At the waist of a small robot arm, this gear drives the hollow input shaft of a reducer. The shaft is 38 mm outside and 29 mm inside, and its end face has four M3 threads, 8 mm deep, on a 33.5 mm circle. A fixed cable tube of 27 mm passes through; its 31 mm collar begins 8.5 mm beyond the shaft's end. The motor's pinion has 22 teeth of module 1.5 at 20° and stands 49.5 mm off the shaft's axis. The gear turns at up to 1,500 rpm with a peak of 2.5 Nm, reversing constantly, in a closed greased chamber 88 mm across. That chamber reaches from 10 mm beyond the shaft's end to 13 mm back along the shaft. The arm's accuracy depends on true running. 50 a year.

The centre distance fixes the tooth count: 2 × 49.5 / 1.5 − 22 = 44, a 2:1 reduction. The tips reach 69 mm, well inside the chamber.

Tooth load is small. 2.5 Nm at 33 mm radius is 76 N, and over a 12 mm face that makes about 11 MPa at the root. Wear from constant reversing matters more, so I hob the gear from 42CrMo4 and harden the teeth.

For true running it centres on the shaft's outside, in a 38 mm seat 7 mm deep that is ground after hardening. The remaining 5 mm web bears on the shaft's end and takes four M3 screws. Each carries about 37 N at peak torque, which friction under the web holds.

A grinding wheel can't cut a sharp corner where the seat meets the web: the radius that it leaves would hold the shaft's edge off the web. So the seat has a relief groove at its foot, 2 mm wide and 0.3 mm deeper than the finished bore, turned before hardening. Between the groove and the 0.5 mm chamfer at the mouth, 4.5 mm of ground seat centres the gear, and the web holds it square.

The web's bore is 28 mm, which leaves 0.5 mm all round the fixed cable tube. With 3 mm screw heads below the web, 0.5 mm remains to the tube's collar.

The part in CadQuery (millimetres):

```python
"""J1 gear. Screwed to the end of the hollow input shaft.

z = 0 is the web's outer face, on which the screw heads bear. The shaft's end lies at z = 5, and the shaft runs on toward +z.
j1_gear_z and j1_shaft_z are the heights of these two faces above the underside of the arm's foot.
"""

import math
import cadquery as cq

lead = 0.5
j1_gear_z = 79
j1_gear_w = 12
j1_module = 1.5
j1_teeth = 44
j1_gear_pcd = 33.5
j1_gear_bore = 28
j1_gear_relief = (2, 0.3)  # width and depth of the groove at the seat's foot, where the grinding wheel runs out

shaft_d = 38
CLEAR = {3: 3.4, 4: 4.5, 5: 5.5, 6: 6.6, 8: 9}
j1_shaft_z = j1_gear_z + 5


def polar(r, angle):
    return (r * math.cos(math.radians(angle)), r * math.sin(math.radians(angle)))


backlash = 0.05


def gear_outline(module, teeth):
    """Involute teeth of 20 degrees, the first on +x."""
    pitch, pressure = module * teeth / 2, math.radians(20)
    base, root, tip = pitch * math.cos(pressure), pitch - 1.25 * module, pitch + module
    involute = lambda r: math.tan(a := math.acos(min(base / r, 1))) - a
    half = lambda r: math.degrees((math.pi * module / 2 - backlash) / (2 * pitch) + involute(pitch) - involute(r))
    start = max(base, root)
    radii = [start + (tip - start) * f for f in (0, 0.15, 0.4, 0.7, 1)]
    step = 360 / teeth

    outline = cq.Workplane("XY").moveTo(*polar(root, -half(start)))
    for k in range(teeth):
        middle = 360 * k / teeth
        rising = [polar(r, middle - half(r)) for r in radii]
        falling = [polar(r, middle + half(r)) for r in reversed(radii)]
        if root < base:
            outline = outline.lineTo(*rising[0])
        outline = (
            outline.spline(rising[1:], includeCurrent=True)
            .threePointArc(polar(tip, middle), falling[0])
            .spline(falling[1:], includeCurrent=True)
        )
        if root < base:
            outline = outline.lineTo(*polar(root, middle + half(start)))
        outline = outline.threePointArc(polar(root, middle + step / 2), polar(root, middle + step - half(start)))
    return outline.close()


# The bore and the shaft's seat, with a lead-in chamfer at its mouth
floor = j1_shaft_z - j1_gear_z
relief_w, relief_depth = j1_gear_relief
seat = (
    cq.Workplane("XZ")
    .polyline(
        [
            (0, 0),
            (j1_gear_bore / 2, 0),
            (j1_gear_bore / 2, floor),
            (shaft_d / 2 + relief_depth, floor),
            (shaft_d / 2 + relief_depth, floor + relief_w),
            (shaft_d / 2, floor + relief_w),
            (shaft_d / 2, j1_gear_w - lead),
            (shaft_d / 2 + lead, j1_gear_w),
            (0, j1_gear_w),
        ]
    )
    .close()
    .revolve(360, (0, 0, 0), (0, 1, 0))
)

result = (
    gear_outline(j1_module, j1_teeth)
    .extrude(j1_gear_w)
    .cut(seat)
    .faces("<Z")
    .workplane(origin=(0, 0, 0))
    .polarArray(j1_gear_pcd / 2, 0, 360, 4)
    .hole(CLEAR[3])
)
```
